- Job: divides the two chambers of an air cylinder and drives its rod both ways.
- Slides in a 40 mm bore at 0.5 m/s, greased, from −10 to 60 °C.
- Front face at 0, rear face at 21.5 mm; these set the stroke.
- On the axis passes a 10.96 mm steel stem. A 14 mm shoulder bears on the front face and a 14 mm sleeve on the rear, clamped with 7.5 kN.
- It must carry two lip seals 32 × 40 × 3.25, one against each chamber; a split magnet ring 38 × 32 × 3, read by switches outside the barrel; a split wear ring 36.8 × 39.8 × 4; and an 11 × 1.5 O-ring on the stem.
- 12 bar on either side, with short peaks of 25 bar; blows of 5 kN at the end stops; 122 N sideways at the wear ring.
- Yearly need: 20,000.

Four ring grooves and a bore that must run true to them make this a turned part. I cut them in one chucking from 6061-T6 bar, which is light and doesn't draw the magnet's field away from the switches.

Each groove is 0.25 mm wider than its ring. With five lands of 1.4 mm they fill the 21.5 mm exactly. The lip seals take the outer grooves, with magnet and wear ring protected between them. At 25 bar a seal pushes its land with 1,131 N about 2 mm above the root, which bends it to about 69 MPa.

The outside is 39.4 mm, so the wear ring meets the bore before the metal does. Inside, a 13.3 mm groove squeezes the O-ring by 22%.

The clamp bears on a ring from 11.6 to 14 mm, 48 mm², so 7.5 kN gives 155 MPa. That is below the yield of the T6 temper, but a 5 kN blow can add up to 104 MPa on one face, so this joint is to be tested.

The part in FreeCAD (millimetres):

```python
"""Piston."""

import FreeCAD as App
import Part
from FreeCAD import Vector

BORE = 40
BREAK = 0.3
GLAND_DEPTH = 1.15
GLAND_W = 2
PISTON_D, LAND, RING_PLAY = 39.4, 1.4, 0.25
GROOVE_D, CUP_W = 32, 3.25
MAGNET_W = 3
WEAR_ID = 36.8
WEAR_W = 4
STEM_D = 11
STEM_GLAND_Z = 6
MAGNET_Z = 2 * LAND + CUP_W + RING_PLAY
WEAR_Z = MAGNET_Z + MAGNET_W + RING_PLAY + LAND
REAR_CUP_Z = WEAR_Z + WEAR_W + RING_PLAY + LAND
PISTON_L = REAR_CUP_Z + CUP_W + RING_PLAY + LAND
STEM_GLAND = (STEM_D + 2 * GLAND_DEPTH, STEM_GLAND_Z - GLAND_W / 2, STEM_GLAND_Z + GLAND_W / 2)
PISTON_GROOVES = [(d, z, z + w + RING_PLAY) for d, z, w in (
    (GROOVE_D, LAND, CUP_W), (GROOVE_D, MAGNET_Z, MAGNET_W), (WEAR_ID, WEAR_Z, WEAR_W), (GROOVE_D, REAR_CUP_Z, CUP_W))]


def disc(d, z0, z1):
    return Part.makeCylinder(d / 2, z1 - z0, Vector(0, 0, z0))


piston = disc(PISTON_D, 0, PISTON_L).cut(disc(STEM_D, 0, PISTON_L))
piston = piston.makeChamfer(BREAK, [e for e in piston.Edges if isinstance(e.Curve, Part.Circle)])
for d, z0, z1 in PISTON_GROOVES:
    piston = piston.cut(disc(BORE, z0, z1).cut(disc(d, z0, z1)))
piston = piston.cut(disc(*STEM_GLAND))

result = piston
Part.show(result)
```
